This is the white top cover of a light toy quadcopter, where every gram costs flying time. Heights count from its seam with the lower shell, radii from the centre along four equal arms.
- Lower shell: shared rim, 29 mm wide round each pod at radius 112 mm and 16 mm at the neck. 1.7 mm screws come up at radius 50 (meeting face 4 mm up), 90 and 124.2 mm (both at 0). Its ribs stand up to 5.5 mm above the seam and centre the cover, 0.15 mm inside the skin.
- Rotor drives, radius 112 mm: each has a carrier, whose 6.8 mm tube ends 12.3 mm up and needs steadying. Its plate, top at 0, is the face met at the 90 mm screw. Its two ears, tops at 0, sit on 1.6 mm pegs 11.2 mm to each side and push up with 0.51 N together; they can be held at 9.55 mm, clear of the pegs.
- Motors, radius 101.95 mm: 8.5 mm across, tops at 10.5 mm, with wires bending over them. They need air and must not climb out.
- Propeller blades sweep 71 mm round each rotor, no lower than 18.8 mm.
- 100,000 a year.

Lift is small: 0.51 N acting 25 mm beyond the neck bends it with 13 N·mm. Mass decides the wall, so I take 0.9 mm of ABS in a domed skin, 20 mm high at the centre and 9.5 mm at the rotors. It leans inward from the seam and leaves the mould without slides.

A cone over each motor rises to 17 mm, under the blades, and leaves 5.5 mm above the motor for its wires. Two slots in each cone and two on each pod let warm air out. A rib inside stops 0.3 mm above the motor.

Each drive tube enters a collar with 0.15 mm to spare per side at its top and a chamfered mouth. Ribs 0.1 mm above the ears take the lift. Screws bite into 3.6 mm bosses with 1.35 mm pilots.

The part in build123d (millimetres):

```python
"""Upper shell."""

import math
from bisect import bisect
from functools import cache
from itertools import accumulate
from build123d import *

ARM = 112  # centre to rotor axis
NOSE = 45
HEADINGS = (90, 0, 270, 180)  # arms 1 to 4: front left, front right, rear right, rear left
SKIN, WALL, RIB, DRAFT, PLAY = 0.9, 1.0, 0.9, 0.6, 0.15
POD_R = 14.5
RIM = ((22.9, 22.9), (30, 18.2), (40, 15), (56, 11.7), (74, 9), (87, 8), (94, 8.7), (100, 11.6), (106, 13.7), (ARM, POD_R))  # along an arm, half width
CROWN = ((0, 20, 2), (30, 18.3, 2.2), (55, 14, 2.4), (75, 11.2, 2.5), (92, 10, 2.7), (ARM, 9.5, 2.9))  # from the centre, height, fullness
LEAN = 0.1  # how far the skin leans in from the seam: its draft
PILOT = 1.35
BOSS = 3.6
ROOT_X = 50
ROOT_SPLIT = 4
ROOT_CORE = 11
NECK_X = 90
NECK_CORE = 7
TIP_X = ARM + 12.2
TIP_CORE = 4
MODULE = 0.3
PINION_TEETH = 9
WHEEL_TEETH = 58
CENTRES = MODULE * (PINION_TEETH + WHEEL_TEETH) / 2
MOTOR_X = ARM - CENTRES
MOTOR_L = 20
MOTOR_Z = -9.5
TUBE_D = 6.8
TUBE_TOP = 12.3
PLATE_Z = -1.1
PLATE_T = 1.1
EAR_W = 3.8
HOLD_GAP, EAR_HOLD_Y, MOTOR_HOLD_X = 0.1, 9.55, 2.7  # ribs that keep the carrier on its pegs and the motor in its seat
COLLAR_LEAD = 0.8
TOWER_FOOT, TOWER_TOP = (7.6, 7), (4.6, 17)  # radius, height
COLLAR_D, COLLAR_FOOT = 9.3, 7.5
TOWER_BLEND = 1.2
TOWER_SLOT = (97.7, 4, -20, 3.4, 1.5)  # along the arm, across, slant, length, width
POD_SLOT = (100.4, 9.8, 24, 6.6, 1.1)
RING_D, RING_W, RING_TOP = 6, 0.9, 10.7
UP = (Align.CENTER, Align.CENTER, Align.MIN)
CUT = Mode.SUBTRACT
ABOVE = 25


def flare(root, tip, draft=DRAFT):
    return 2 * abs(tip - root) * math.tan(math.radians(draft))


def post(d, root, tip, mode=Mode.ADD, draft=DRAFT):
    """A round boss or cored hole along z: d across at its tip, wider toward its root."""
    ends = (d + flare(root, tip, draft)) / 2, d / 2
    with Locations((0, 0, min(root, tip))):
        if draft:
            Cone(*(ends if root < tip else ends[::-1]), abs(tip - root), align=UP, mode=mode)
        else:
            Cylinder(d / 2, abs(tip - root), align=UP, mode=mode)


def pad(length, width, root, tip, r=0, mode=Mode.ADD, draft=DRAFT):
    """A rib, pad or cored pocket along z: length by width at its tip, with corners of r, wider toward its root."""
    more = flare(root, tip, draft)
    with BuildSketch() as foot:
        if r >= width / 2:
            SlotOverall(length + more, width + more)
        elif r:
            RectangleRounded(length + more, width + more, r + more / 2)
        else:
            Rectangle(length + more, width + more)
    way = Vector(0, 0, abs(tip - root))
    solid = Solid.extrude_taper(foot.face(), way, draft) if draft else Solid.extrude(foot.face(), way)
    add((solid if root < tip else solid.mirror(Plane.XY)).moved(Pos(0, 0, root)), mode=mode)


def on_arms(x):
    return PolarLocations(x, 4, -NOSE)


def curve_through(rows, start, end):
    points = [Vector(row) for row in rows]
    run = [0, *accumulate((b - a).length for a, b in zip(points, points[1:]))]
    return Edge.make_spline(points, [Vector(start).normalized(), Vector(end).normalized()], parameters=run, scale=False)


def table(pairs):
    keys = [key for key, _ in pairs]

    def value(key):
        i = min(max(bisect(keys, key), 1), len(keys) - 1)
        (a, p), (b, q) = pairs[i - 1], pairs[i]
        return p + (q - p) * (key - a) / (b - a)
    return value


@cache
def skin(rows, wall=0.0, stations=40, steps=12):
    """The cross-shaped dome over the seam, wall inside its outer face: half an arm is lofted from rim to spine and mirrored,
    the pod's end is revolved, and both are patterned. The sections flow into each other at the waist."""
    rim, spine = curve_through(RIM, (1, -1), (1, 0)), curve_through(rows, (1, 0), (1, 0))
    fine = [k / 500 for k in range(501)]
    spread = table([(p.X**2 - p.Y**2, p.X * p.Y) for p in rim.positions(fine)])
    height = table([(p.X, p.Y) for p in spine.positions(fine)])
    fullness = table([(p.X, p.Z) for p in spine.positions(fine)])

    def outside(x, y, z):
        up, n = z / height(math.hypot(x, y)), fullness(math.hypot(x, y))
        return abs(x * y / spread(abs(x * x - y * y))) ** n + LEAN * up + (1 - LEAN) * abs(up) ** n - 1

    def point(foot, edge, turn):
        way, near, far = (edge - foot) * math.cos(turn) + Vector(0, 0, height(foot.X) * math.sin(turn)), 0.5, 1.5
        for _ in range(24):
            middle = (near + far) / 2
            near, far = (middle, far) if outside(*(foot + way * middle)) < 0 else (near, middle)
        p = foot + way * near
        normal = Vector(*(outside(*(p + d)) - outside(*(p - d)) for d in (Vector(0.2, 0, 0), Vector(0, 0.2, 0), Vector(0, 0, 0.2))))
        return p - normal.normalized() * wall

    sections = []
    for k in range(stations + 1):
        edge = rim @ (k / stations)
        foot = Vector(edge.X - RIM[0][0] * (1 - k / stations) ** 4, 0, 0)
        points = [point(foot, edge, math.pi / 2 * j / steps) for j in range(steps + 1)]
        points[0].Z = points[-1].Y = 0
        if k == stations:
            points = [Vector(ARM, p.Y, p.Z) for p in points]
        sections.append(Edge.make_spline(points, parameters=list(range(steps + 1))))
    flank = Shell.make_loft([Wire([section]) for section in sections]).face()
    pod = Face.revolve(sections[-1], -180, Axis((ARM, 0, 0), (0, 0, 1)))
    dome = Shell([face.rotate(Axis.Z, a - NOSE) for a in HEADINGS for face in (flank, flank.mirror(Plane.XZ), pod)])
    sole = Face(Wire([edge for edge in dome.edges() if abs((edge @ 0.5).Z) < 1e-3]))
    return Solid(Shell([*dome.faces(), sole]))


def crown(wall=0.0):
    return skin(CROWN, wall)


def tower(wall=0.0, foot=TOWER_FOOT[1] - 3):
    """The cone over a motor, wall inside its outer face."""
    (wide, low), (narrow, high) = TOWER_FOOT, TOWER_TOP
    slope = (wide - narrow) / (high - low)
    radius = lambda z: narrow + slope * (high - z) - wall * math.hypot(1, slope)
    with BuildPart() as cone:
        with Locations((0, 0, foot)):
            Cone(radius(foot), radius(high - wall), high - wall - foot, align=UP)
        fillet(cone.edges().sort_by(Axis.Z)[-1], 0.8 - wall / 2)
    return cone.part


def pod_slots():
    """The vents of the motors: two in each tower and one on each shoulder of a pod."""
    with BuildPart() as slots:
        for (x, y, slant, length, width), floor in ((TOWER_SLOT, 5), (POD_SLOT, 2)):
            with on_arms(x), Locations(*[Pos(0, side * y) * Rot(0, 0, side * slant) for side in (1, -1)]):
                pad(length, width, ABOVE, floor, 0.3)
    return slots.part


with BuildPart() as fittings:
    with on_arms(ROOT_X):
        post(BOSS, ABOVE, ROOT_SPLIT)
        pad(RIB, 30, ABOVE, ROOT_SPLIT + 6)
    with on_arms(NECK_X):
        post(BOSS, ABOVE, 0)
    with on_arms(TIP_X + 2):
        pad(BOSS + 4, BOSS, ABOVE, 0, BOSS / 2)
    with on_arms(ARM), GridLocations(1, 2 * EAR_HOLD_Y, 1, 2):  # these take the rotors' lift from the carriers' ears
        pad(EAR_W, RIB, ABOVE, PLATE_Z + PLATE_T + HOLD_GAP)
    add(crown(SKIN / 2), mode=Mode.INTERSECT)
with BuildPart() as motor_stop:
    with Locations((MOTOR_HOLD_X + 2, 0)):
        pad(4, RIB, ABOVE, MOTOR_Z + MOTOR_L + 3 * HOLD_GAP)
    add(tower(0.6 * WALL), mode=Mode.INTERSECT)
with BuildPart() as shell:
    add(crown())
    with on_arms(MOTOR_X):
        add(tower())
    cones = shell.faces().filter_by(GeomType.CONE)
    fillet([edge for edge in cones.edges() if edge.geom_type == GeomType.BSPLINE], TOWER_BLEND)
    with BuildSketch(Plane.XY.offset(RING_TOP)):  # the ring on each neck
        with on_arms(NECK_X):
            Circle(RING_D / 2)
            Circle(RING_D / 2 - RING_W, mode=CUT)
    extrude(amount=-2)
    add(crown(SKIN), mode=CUT)
    with on_arms(MOTOR_X):
        add(tower(WALL), mode=CUT)
        add(motor_stop.part)
    with on_arms(ARM):  # collars that steady the carriers' tubes
        post(COLLAR_D, COLLAR_FOOT, TUBE_TOP, draft=0)
        post(TUBE_D + 2 * PLAY, COLLAR_FOOT, TUBE_TOP, CUT, 1)
        post(TUBE_D + 2 * PLAY, COLLAR_FOOT, COLLAR_FOOT + COLLAR_LEAD, CUT, 35)
    add(fittings.part)
    for x, mouth, floor in ((ROOT_X, ROOT_SPLIT, ROOT_CORE), (NECK_X, 0, NECK_CORE), (TIP_X, 0, TIP_CORE)):
        with on_arms(x):
            post(PILOT, mouth, floor, CUT, 0)
    add(pod_slots(), mode=CUT)

result = shell.part
```
